Needed: a removable cover for the hatch in a robot shoulder's roof, through which fitters reach the waist screws.

Measured from the vertical waist axis, the roof is level from 100 mm ahead to 36 mm behind. There it breaks over a ridge of 6 mm radius and falls rearward at 33°. The hatch is a round hole of 172 mm about the axis, so it cuts both faces. Cheeks stand up on both sides, 88 mm from the middle. On the slope, a plug screw 102 mm from the ridge must stay free.

When the upper arm folds back, it passes 4 mm above the level part. The cover slides in from the rear with the arm in place. It bears no load beyond its own weight and the arm's shaking. The roof is 10 mm cast aluminium, undrilled. Yearly need: 400.

One sheet has to follow two faces, so the cover is 2 mm DC01, laser-cut, bent once by 33° and powder-coated. The bend's 3 mm inner radius is tighter than the casting's 6 mm ridge, so the sheet clears the ridge and lies on both faces.

The arm's 4 mm decides the fastening. The sheet uses 2 mm, and a button head of 2.2 mm on top would touch the arm. All four M4 screws therefore sit on the slope. They are staggered, 60 and 76 mm from the middle, to stay on solid metal round the hole.

The level part ends 96 mm ahead of the axis, 10 mm past the hatch. The tail is 76 mm long and ends about 14 mm behind it. The width is 172 mm, with 2 mm to each cheek; beside the axis the sheet only just meets the hole's edge. The front end isn't screwed down and relies on the sheet's stiffness.

The part in FreeCAD (millimetres):

```python
"""Deck cover. Closes the hatch over the waist screws; its origin is on the shoulder's ridge."""

import math

import FreeCAD as App
import Part
from FreeCAD import Vector

CLEAR = {3: 3.4, 4: 4.5, 5: 5.5, 6: 6.6, 8: 9, 10: 11, 12: 13.5}

DECK_BREAK, DECK_FRONT, DECK_SLOPE = -36, 100, 33
DECK_SCREWS, DECK_HALF, DECK_TAIL = [(u, way * v) for u, v in ((-54, 60), (-26, 76)) for way in (-1, 1)], 86, 76  # on the slope, clear of the arm
SHEET = 2

DECK_LONG, DECK_BEND = DECK_FRONT - 4 - DECK_BREAK, 3

slope = App.Placement(Vector(0, 0, 0), App.Rotation(Vector(0, 1, 0), -DECK_SLOPE))
turn = DECK_BEND * math.tan(math.radians(DECK_SLOPE / 2))


def on_flat(x, z):
    return Vector(x, -DECK_HALF, z)


def on_slope(x, z):
    return slope.multVec(Vector(x, -DECK_HALF, z))


def mid_bend(radius):
    """The point halfway round the bend."""
    half = math.radians(DECK_SLOPE / 2)
    return Vector(turn - radius * math.sin(half), -DECK_HALF, -DECK_BEND + radius * math.cos(half))


# The bent sheet, from its side profile
profile = Part.Wire([
    Part.LineSegment(on_slope(-DECK_TAIL, 0), on_slope(-turn, 0)).toShape(),
    Part.Arc(on_slope(-turn, 0), mid_bend(DECK_BEND), on_flat(turn, 0)).toShape(),
    Part.LineSegment(on_flat(turn, 0), on_flat(DECK_LONG, 0)).toShape(),
    Part.LineSegment(on_flat(DECK_LONG, 0), on_flat(DECK_LONG, SHEET)).toShape(),
    Part.LineSegment(on_flat(DECK_LONG, SHEET), on_flat(turn, SHEET)).toShape(),
    Part.Arc(on_flat(turn, SHEET), mid_bend(DECK_BEND + SHEET), on_slope(-turn, SHEET)).toShape(),
    Part.LineSegment(on_slope(-turn, SHEET), on_slope(-DECK_TAIL, SHEET)).toShape(),
    Part.LineSegment(on_slope(-DECK_TAIL, SHEET), on_slope(-DECK_TAIL, 0)).toShape(),
])
deck = Part.Face(profile).extrude(Vector(0, 2 * DECK_HALF, 0))

# The four outer corners
short = [e for e in deck.Edges if abs(e.Length - SHEET) < 0.001]
deck = deck.makeFillet(10, short)

# Screw holes, square to the slope
way = slope.Rotation.multVec(Vector(0, 0, 1))
holes = [Part.makeCylinder(CLEAR[4] / 2, SHEET + 2, slope.multVec(Vector(u, v, -1)), way) for u, v in DECK_SCREWS]
deck = deck.cut(holes)

result = deck
Part.show(result)
```
